Eight of these make up the scissors of a children's lift kit, so we'll need 160,000 a year, and they should be impossible to fit the wrong way round.

Each link turns on three 2 mm steel rods: one at each end, 77 apart, and one exactly halfway. It swings between 12 and 65 degrees from level, dry, a few hundred times in its life. The worst load is a child's hard shove when folded at 12 degrees: about 17 N, level, at one end rod.

Sideways, the next sheet or collar is 0.2 away, and the layer is 2.5 thick. When the lift is folded, a parallel link lies in the same layer with its centre line 15.7 from yours, so leave a clear gap. Use is indoors, with the odd splash of water.

The layer allows 2.5, so the link is 2.5 plywood, cut by laser with its three holes in one setting. That keeps the pitch alike over all eight, and unequal pitches would make the scissors bind.

Holes are 2.2 on the 2 mm rods, free to turn without bushes. The ends are full rounds and the middle hole is central, so the link works either way up and either end first.

Width is 9.5, which leaves 3.65 of wood on each side of a hole and about 6 to the parallel link when folded. Strength doesn't set it. At 12 degrees the end rod lies 8 below the middle one, so 17 N gives at most 136 N·mm there. The section through the hole has a modulus of 37 mm³, so the stress stays under 5 MPa.

The model, in build123d:

```python
"""Link."""

from build123d import *

PLY = 2.5
PIVOT_D = 2.2  # running fit of the holes on a 2 mm rod
LINK_PITCH, LINK_W = 77, 9.5

with BuildPart() as link:
    with BuildSketch():
        SlotCenterToCenter(LINK_PITCH, LINK_W)
        with GridLocations(LINK_PITCH / 2, 0, 3, 1):
            Circle(PIVOT_D / 2, mode=Mode.SUBTRACT)
    extrude(amount=PLY / 2, both=True)

result = link.part
```
